A towing bitt on a submersible's deck passes its pull down a steel web to the pressure hull. This lug joins that web to the hull. Positions are ahead of and above the sphere's centre. The web is centred on the craft's middle plane; the lug stands to port of it, 4 to 24 mm from that plane.

- Hull: steel sphere, 700 mm outside radius; the lug is welded to it.
- Web: 8 mm thick, flat against one face of the lug, with 22 mm holes at (558, 490) and (475, 590).
- Two M20 × 30 screws come from the web's side.
- Tow: 5 kN straight ahead, acting 953 mm above the centre. That puts up to 18 kN on a screw.
- Room: a moulded float begins 600 mm from the hull's vertical axis.
- Sea water; painted after welding. One a year.

With 30 mm screws and an 8 mm web, 22 mm is left for thread. A 20 mm plate, tapped through, uses nearly all of it and gives a full diameter of engagement. S355 welds straight to the hull, and the outline is laser-cut.

The inner edge follows the sphere with 0.1 mm of gap at the web's face and 0.5 mm at the other, as the lug stands beside the middle plane, and gives about 200 mm of weld on each face. The tow's moment there is 5 kN × 0.44 m = 2.2 kN m; on a section of 20 × 200 mm that is 17 MPa.

The outer edge passes 33 to 36 mm from the screw centres. Drawn sharp, its front corner would reach 606 mm and hit the float. Rounded to 28 mm, it ends at about 595. The threads are cut in the weldment, after the heat.

CAD program (FreeCAD, mm):

```python
"""Bitt lug: x is ahead of and y above the sphere's centre. The web lies on the face z = 20, which is 4 mm to port of the craft's middle plane."""

import FreeCAD as App
import Part
from FreeCAD import Vector

DOWN = Vector(0, 0, -1)
GAP = 0.1  # root gap of welds on curved faces


def through(places, t, d):
    """Holes through a plate that lies on z = 0."""
    return [Part.makeCylinder(d / 2, t + 6, Vector(x, y, t), DOWN) for x, y in places]


HULL_R = 700
LIFT_LUG_T = 20
BITT_BOLTS = [(558, 490), (475, 590)]
BITT_LUG_HOLES = through(BITT_BOLTS, LIFT_LUG_T, 20)


def outline(points, t):
    """A plate through points (u, v) or (u, v, corner radius)."""
    corners = [Vector(p[0], p[1], 0) for p in points]
    plate = Part.Face(Part.makePolygon(corners + corners[:1])).extrude(Vector(0, 0, t))
    for u, v, r in (p for p in points if len(p) == 3):
        middle = Vector(u, v, t / 2)
        plate = plate.makeFillet(r, [e for e in plate.Edges if e.CenterOfMass.distanceToPoint(middle) < 0.01])
    return plate


def hull_lug(points, t, holes):
    """An upright plate, its inner edge cut square to the shell's radius."""
    shell = Part.makeCylinder(HULL_R + GAP, t + 2, Vector(0, 0, -1))
    return outline(points, t).cut([shell] + holes)


(u0, v0), (u1, v1) = BITT_BOLTS

result = hull_lug([(u0 - 30, v0 - 75), (u0 + 48, v0, 28), (u1, v1 + 50, 28), (u1 - 80, v1 - 25)], LIFT_LUG_T, BITT_LUG_HOLES)
Part.show(result)
```
